End wall of a floating brush head, on the side without gears. Places are (y, z) from the front roller's axis, y to the rear; x is outward from the hood's end. The floor is at z -15.

- Hood: 2.2 mm screws at (-12.5, 15) and (55, 41.3); holes for 2 mm dowels at (-12.5, 11) and (46, 41.3).
- Bearing caps, 11 mm square, x 2.2 to 11, at (0, 0) and (42, 11), on 5 mm shafts. Caps and rollers come out downward; the rear roller's 37 mm flange, 1.9 mm inside the hood, swings past.
- A retainer closes the underside. It hooks over an edge at (-13.8, -2.5), clips at (54.6, -5.5), and has a thrust lip at y 10 to 22, up to z -3.5.
- Hinge: a groove for a 6 mm pin at (62, 15), x 16.2 to 18.9.
- Bay wall at x 15.8.
- After rising 5 mm the head must stop on pads at z 50.5, y 11 to 19.

It meets carpet and sills nose first. 50,000 a year.

This wall is bearing seat, hinge and stop at once, so it is one ABS moulding: a 2 mm plate with a 1.8 mm rim round it. Along the underside, from the nose to y 61, the rim is left out and the retainer takes its place.

The seats are 11.3 mm wide and open below, with slots of 6 mm under them for the shafts. An arc cut from the plate lets the rear roller's flange swing out. Inside the rim, two ledges take the retainer's hook and clip. A recess in the plate takes its lip.

Two moulded dowels set the cheek on the hood before the screws pull it tight. The hinge pin is 6 mm in diameter and 4 mm long; the boss behind it is cored to avoid a thick lump.

The lower edge stands 4 mm above the floor. Its front rises 7.5 mm over 10 mm, so carpet and sills lift the head instead of stopping it. The flat top lies at z 45.5 and meets the pads after 5 mm.

The model, in CadQuery:

```python
"""Idle cheek. The model's x, y and z are the brief's y + 8, z + 15 and x + 94, so the floor is at y 0."""

import cadquery as cq

WALL = 2
THIN = 1.8
DRAFT = 0.6
BIG, SMALL = 2.9, 2.2  # tapping screws
CLEAR = {BIG: 3.2, SMALL: 2.5}
BOSS = {BIG: 6, SMALL: 4.5}
LEAD = 0.3
HEAD_PIVOT = (70, 30)
TRUNNION_D = 6
TRUNNION_X = 113
HEAD_Y, HEAD_LOW, HEAD_TOP, HEAD_RAMP = (-11, 75), 4, 60.5, (10, 7.5)
HOOD_X = (-85.5, 94)
CHEEK_X = 108.5
BEATER = (8, 15)
BRUSH = (50, 26)
FLANGE_D = 37
SHAFT_D = 5
SHAFT_X = (-91.5, 103)
CAP_W = 11
HOOD_LUGS = [(-4.5, 30), (63, 56.3)]
HOOD_DOWELS = [(-4.5, 26), (54, 56.3)]
DOWEL_D = 2
DOWEL_L = 2.5
CATCH_Y = 62.6
CATCH_Z = 9.5
HOOK_Y = -5.8
HOOK_Z = 12.5
LIP_Y, LIP_Z = (18, 30), 11.5  # the retainer's lip takes the rollers' end thrust


def level(z):
    return cq.Workplane("XY", origin=(0, 0, z))


def rect(x0, x1, y0, y1, z):
    return level(z).center((x0 + x1) / 2, (y0 + y1) / 2).rect(x1 - x0, y1 - y0)


def cheek_outline(by=0):
    front, rear = HEAD_Y
    outline = cq.Wire.makePolygon(
        [
            cq.Vector(x, y, 0)
            for x, y in [
                (front, HEAD_LOW + HEAD_RAMP[1]),
                (front + HEAD_RAMP[0], HEAD_LOW),
                (rear, HEAD_LOW),
                (rear, 38),
                (70, HEAD_TOP),
                (19, HEAD_TOP),
                (-4, 54),
                (front, 42),
            ]
        ],
        close=True,
    )
    outline = outline.fillet2D(5, outline.Vertices())
    if by:
        outline = outline.offset2D(by, "intersection")[0]
    return cq.Workplane("XY", obj=outline).toPending()


face, floor, half = HOOD_X[1], HOOD_X[1] + WALL, CAP_W / 2 + 0.15
depth = CHEEK_X - floor

cheek = cheek_outline().extrude(CHEEK_X - face, taper=DRAFT).translate((0, 0, face))
hollow = (
    cheek_outline(-THIN)
    .extrude(-depth, taper=DRAFT)
    .faces("<Z")
    .edges()
    .fillet(THIN / 2)
    .translate((0, 0, CHEEK_X))
)
cheek = cheek.cut(hollow)
cheek = cheek.cut(
    rect(HEAD_Y[0] - 1, HEAD_Y[1] - 6, 0, HOOK_Z - THIN + 0.2, CHEEK_X).extrude(-depth, taper=DRAFT)
)
# keeps the screws' seats flat
cheek = cheek.cut(level(floor).pushPoints(HOOD_LUGS).circle((BOSS[SMALL] - 0.1) / 2).extrude(THIN))

# seats of the bearing caps, open downward
seat_h = SHAFT_X[1] + 2 - floor
seat_outline = cq.Sketch().rect(2 * half + 3.2, 2 * half + 1.6).vertices(">Y").fillet(2.4)
cap_outline = cq.Sketch().rect(2 * half, 4 * half).vertices().fillet(0.8)
for y, z in (BEATER, BRUSH):
    cap = level(floor).center(y, z - half).placeSketch(cap_outline).extrude(seat_h, taper=-DRAFT)
    seat = level(floor).center(y, z + 0.8).placeSketch(seat_outline).extrude(seat_h, taper=DRAFT)
    cheek = cheek.union(seat.cut(cap))

# rounds the roots of the seats
beater_root, brush_root = [
    cq.selectors.BoxSelector((y - 8, z - 6, floor - 0.1), (y + 8, z + 8, floor + 0.1))
    for y, z in (BEATER, BRUSH)
]
cheek = cheek.edges(beater_root + brush_root).fillet(0.5)

for y, z in (BEATER, BRUSH):
    cheek = cheek.cut(
        level(face).center(y, z / 2).slot2D(z + SHAFT_D + 1, SHAFT_D + 1, 90).extrude(WALL + 0.5)
    )
# the roller's flange passes here as it is swung out
cheek = cheek.cut(level(face).center(BRUSH[0], -5.5).circle((FLANGE_D + 2) / 2).extrude(WALL))

# for the retainer's hook and its clip
for ledge in (
    rect(HEAD_Y[0] + 1, HOOK_Y, HOOK_Z - THIN, HOOK_Z, floor),
    rect(CATCH_Y + 0.2, HEAD_Y[1] - 1, CATCH_Z - WALL, CATCH_Z, floor),
):
    cheek = cheek.union(ledge.extrude(depth - 1, taper=0.52))

# the wall behind its lip
cheek = cheek.union(
    rect(LIP_Y[0] - 3.5, LIP_Y[1] + 2.8, HEAD_LOW + WALL + 0.2, LIP_Z + 2.3, floor - 1).extrude(THIN + 1)
)
cheek = cheek.cut(rect(LIP_Y[0] - 1.2, LIP_Y[1] + 1.2, 0, LIP_Z + 0.5, face).extrude(WALL))

# moulded locating pins, chamfered at the tip
cheek = cheek.union(
    level(face - DOWEL_L)
    .pushPoints(HOOD_DOWELS)
    .circle(DOWEL_D / 2)
    .extrude(DOWEL_L)
    .faces("<Z")
    .edges()
    .chamfer(LEAD)
)

cheek = cheek.union(level(floor).center(*HEAD_PIVOT).circle(8.6 / 2).extrude(depth + 0.5, taper=DRAFT))
cheek = cheek.union(level(CHEEK_X).center(*HEAD_PIVOT).circle(TRUNNION_D / 2).extrude(TRUNNION_X - CHEEK_X))
cheek = cheek.cut(
    level(face).center(*HEAD_PIVOT).circle(4.6 / 2).extrude(CHEEK_X - 1.5 - face, taper=DRAFT)
)
cheek = cheek.cut(level(face).pushPoints(HOOD_LUGS).circle(CLEAR[SMALL] / 2).extrude(WALL))

result = cheek
```
